A servo motor's stator is a ring of twelve equal teeth, each built up from flat sheets. Design the sheet. Radii are from the motor's axis.

- The closed ring is 35.45 mm outside with a 19.5 mm bore, and 19.5 mm long.
- Each tooth is wound alone, before the ring is closed, with 118 turns of 0.224 mm wire over 0.1 mm film.
- Neighbouring teeth must line up with each other when they close.
- An insulator on each end of the stack locates by a 0.7 mm peg at radius 15.75, on the tooth's centre line.
- Flux is about 0.073 mWb a tooth, alternating at up to 333 Hz.
- A shell shrunk round the ring presses the teeth together.
- About 9.4 million sheets a year.

At millions a year the sheet comes from a progressive die. M400-50A at 0.5 mm is a stock electrical steel, and 39 sheets make the 19.5 mm.

The tooth is 2.4 mm wide: 0.073 mWb over 2.4 × 19.5 mm is 1.56 T, high but workable. The yoke carries about half the flux and is 1.9 mm thick at the joint, which gives about 1 T. The tightest place is round the peg's hole, at the tooth's root: 0.96 mm of steel is left on each side, so 0.073 mWb over 1.92 × 19.5 mm is about 1.95 T. That is saturated, but only for about half a millimetre: at some 40 kA/m it takes 20 A, against about 260 A for the 0.45 mm of air and banding between magnets and tips.

The tip spreads to about 4.3 mm to collect flux and hold the coil. Since the wire goes on in the open, the 1.3 mm mouth left between tips need not pass a winding needle.

The joint faces lie at 15° either side of the centre line. One has a round tongue 0.25 high and the other a matching groove, so every sheet is the same. The peg's hole is 0.8 mm, wider than the sheet is thick, so its punch is not overloaded. Slot corners have 0.25 mm radii.

The model, in CadQuery:

```python
"""Stator lamination."""

import math
import cadquery as cq

SHELL_BORE = 35.4
SHEET_T = 0.5
STACK_SHRINK = 0.05  # the shell is shrunk on, and still grips when it is 70 K warmer
STACK_D, STATOR_BORE = SHELL_BORE + STACK_SHRINK, 19.5
TEETH, TOOTH_W = 12, 2.4
HALF_SLOT = 180 / TEETH
TIP_BACK, YOKE = 10.75, 15.3  # along a tooth: the back of its tip, and its root
SLOT_MOUTH, SLOT_R = 1.3, 0.25
TONGUE_AT, TONGUE_R, TONGUE_H = 16.8, 0.5, 0.25
PEG_R = 15.75
PEG_HOLE = 0.8


def polar(radius, angle):
    return radius * math.cos(math.radians(angle)), radius * math.sin(math.radians(angle))


def tan(angle):
    return math.tan(math.radians(angle))


def both_sides(side):
    """The corners of an outline, from those on one side of the x axis."""
    return side + [(x, -y) for x, y in reversed(side)]


def flank(along, inset=0):
    """The point so far along a tooth that lies inset from the middle of the slot beside it."""
    return along, along * tan(HALF_SLOT) - inset / polar(1, HALF_SLOT)[0]


def tongue(angle):
    """The round of a tongue, or of its groove, on the joint at this angle."""
    x, y = polar(TONGUE_AT, angle)
    dx, dy = polar(TONGUE_H - TONGUE_R, angle + 90)
    return cq.Workplane("XY").center(x + dx, y + dy).circle(TONGUE_R).extrude(SHEET_T)


def tooth():
    """A tooth with its share of the yoke. A tongue and a groove line it up with its neighbours."""
    side = [flank(STATOR_BORE / 2 - 1, SLOT_MOUTH / 2), flank(TIP_BACK, SLOT_MOUTH / 2), (TIP_BACK, TOOTH_W / 2),
            (YOKE, TOOTH_W / 2), flank(YOKE), flank(STACK_D)]
    slot_corners = cq.selectors.BoxSelector((TIP_BACK - 0.5, -TOOTH_W, 0), (YOKE + 0.5, TOOTH_W, SHEET_T))
    ring = cq.Workplane("XY").circle(STACK_D / 2).circle(STATOR_BORE / 2).extrude(SHEET_T)
    return (
        cq.Workplane("XY")
        .polyline(both_sides(side)).close()
        .extrude(SHEET_T)
        .edges("|Z").edges(slot_corners).fillet(SLOT_R)
        .intersect(ring)
        .union(tongue(HALF_SLOT))
        .cut(tongue(-HALF_SLOT))
    )


sheet = tooth().faces(">Z").workplane(origin=(PEG_R, 0, 0)).hole(PEG_HOLE)

result = sheet
```
